Behind a robot's shoulder, a small motion sensor board sits across an opening in the casting. It needs a lid. Datum: the casting's flat rear face, with the middle of the four fixing threads at x = y = 0, x crosswise (mm).
- Face: 152 wide, from y -48 to 52; below it, from y -49 down, the casting juts 25 out. Opening about 90 × 72, its centre at y 2.
- Sensor plate: 112 × 44, flat on the face, its screw heads 5 high at x ±51.
- Board: 56 × 34 in the middle; with screws and cable it stands 14 out.
- Fixing threads: M4 at x ±66, y ±30, 9.6 deep.
- Keeps dust and fingers out; no other load.
- Visible from behind, painted.
- 400 a year.

The tall part is in the middle and the ends hold only flat plate, so the lid is arched: 24 mm high at its centre and 10 mm at its ends. With a 2.4 mm wall that leaves 21.6 mm inside, well over the 14 mm of board and cable, with room for the cable to bend.

It measures 144 × 94 mm. That covers the opening and the sensor plate and stays on the 152 mm face. I mould it in ABS, with 2° of draft and a 7 mm radius round the top edge. It has no undercuts, so a plain two-part mould makes it.

The four M4 heads sit on 3 mm seats in notches that open through the two ends. An M4 × 10 screw then has 7 mm in the casting. The notches' walls are drafted too, and the inside corners are rounded by half the wall.

CAD program (CadQuery, mm):

```python
"""Shoulder centre cover."""

import math
import cadquery as cq

COVER_WALL, DRAFT = 2.4, 2
CLEARANCE = {2.5: 2.9, 3: 3.4, 4: 4.5, 5: 5.5, 6: 6.6, 8: 9, 10: 11}
CENTRE_COVER = (144, 94, 24)
CENTRE_SCREWS = [(u * (CENTRE_COVER[0] / 2 - 6), v * 30) for u in (1, -1) for v in (1, -1)]
SEAT = 3


def ridges(part):
    """The edges above the rim at which two faces make an outside corner."""
    faces = part.faces().vals()

    def is_ridge(edge):
        point = edge.positionAt(0.5)
        if point.z <= 0.1:
            return False
        normals = [face.normalAt(point) for face in faces if any(edge.isSame(e) for e in face.Edges())]
        return len(normals) == 2 and normals[0].cross(normals[1]).Length > math.sin(math.radians(5))

    return part.edges().filter(is_ridge)


def notches(m, grown, low):
    """A drafted notch at each screw, open towards the cover's ends."""
    wide = 1.75 * m + 1.4 + 2 * grown
    return (
        cq.Workplane(origin=(0, 0, low))
        .pushPoints([(x + math.copysign(8, x), y) for x, y in CENTRE_SCREWS])
        .slot2D(16 + wide, wide)
        .extrude(40, taper=-DRAFT)
    )


def vault(size, corner, end, edge, inset):
    """A cover that is arched along x, from the given height at its ends."""
    long, wide, high = size
    r = ((long / 2)**2 + (high - end)**2) / (2 * (high - end))
    arch = cq.Workplane("XZ", origin=(0, 0, high - r)).circle(r - inset).extrude(wide, both=True)
    return (
        cq.Workplane()
        .sketch()
        .rect(long - 2 * inset, wide - 2 * inset)
        .vertices()
        .fillet(corner - inset)
        .finalize()
        .extrude(high + 2, taper=DRAFT)
        .intersect(arch)
        .faces(">Z")
        .edges()
        .fillet(edge - inset)
    )


outside = vault(CENTRE_COVER, 12, 10, 7, 0).cut(notches(4, 0, SEAT))

# The room's corners are rounded by half a wall.
room = vault(CENTRE_COVER, 12, 10, 7, COVER_WALL).cut(notches(4, COVER_WALL - 0.4, -0.01))
room = ridges(room).fillet(COVER_WALL / 2)

holes = (
    cq.Workplane(origin=(0, 0, -1))
    .pushPoints(CENTRE_SCREWS)
    .circle(CLEARANCE[4] / 2)
    .extrude(SEAT + 2)
)

result = outside.cut(room).cut(holes)
```
